Close the front of a sewer camera, and hold its window and its ring of lights. Datum: the housing's front face and the lens axis.

The housing is 74 mm across, with side flats 64 mm apart, and open to 52 mm. Its face has an O-ring at 28.25 mm radius and four M2.5 threads at 33.2 mm radius, at 45°. The window is sapphire, 36 x 3 mm. A black hood of the same diameter stands behind it and keeps stray light from the lens. Twelve light pipes, 5 mm thick, stand at 22.3 mm radius, the first at 15°. They reach 7 mm forward of the housing's face and have 6.2 mm collars behind it.

Inside is dry air at up to 1.3 bar over the outside; outside are sewage, grit and knocks of 500 N. The operator wipes the front clean by hand. 60 a year.

Inner pressure pushes everything outward, so window and light pipes go in from behind and are bonded. The window rests against a 1.5 mm lip round a 33 mm opening, and the pipes hang on their collars; the air presses them onto their seats.

I turn the ring from 6061 on both sides, drill it, and polish it bright, so that it wipes clean. It is 74 mm across, to match the housing's rounded sides, and 7 mm thick, so the pipes end flush. The lip puts the glass 1.5 mm below the front, where a flat knock meets metal first.

The window's seat, 36.1 mm, is deep enough to centre the hood as well. Between it and the pipes' holes 1.7 mm of wall remain. Four countersunk M2.5 screws sit outside the O-ring, so they need no seals. The air pushes with 2,507 mm² x 0.13 = 326 N, or 82 N a screw.

The part in CadQuery (millimetres):

```python
"""Lens ring. z runs forward along the lens axis; the housing's front face lies at z = 44."""

import cadquery as cq

CLEARANCE = {2.5: 2.9}
SUNK_HEAD = 2.24  # of the thread, ISO 10642
LEAD_IN = 0.4

RING_R = 37
SNOUT_Z = 44
LENS_Z = 51
RING_SCREWS = (33.2, 45, 360, 4)  # radius, start, angle, count
LEDS = (22.3, 15, 360, 12)
WINDOW_D = 36
GLASS_T = 3
WINDOW_Z = LENS_Z - 1.5 - GLASS_T
PIPE_D = 5
WINDOW_SEAT_R = WINDOW_D / 2 + 0.05

ring = (
    cq.Workplane("XZ")
    .moveTo(WINDOW_SEAT_R + LEAD_IN, SNOUT_Z)
    .lineTo(RING_R, SNOUT_Z)
    .lineTo(RING_R, LENS_Z - 0.8)
    .tangentArcPoint((RING_R - 0.8, LENS_Z), relative=False)
    .lineTo(17.5, LENS_Z)
    .lineTo(16.5, LENS_Z - 1)
    .lineTo(16.5, WINDOW_Z + GLASS_T)
    .lineTo(WINDOW_SEAT_R, WINDOW_Z + GLASS_T)
    .lineTo(WINDOW_SEAT_R, SNOUT_Z + LEAD_IN)
    .close()
    .revolve(360, (0, 0), (0, 1))
)

ring = (
    ring.faces(">Z")
    .workplane(origin=(0, 0, LENS_Z))
    .polarArray(*RING_SCREWS)
    .cskHole(CLEARANCE[2.5], SUNK_HEAD * 2.5, 90)
    .faces(">Z")
    .workplane(origin=(0, 0, LENS_Z))
    .polarArray(*LEDS)
    .hole(PIPE_D + 0.1)
)

result = ring
```
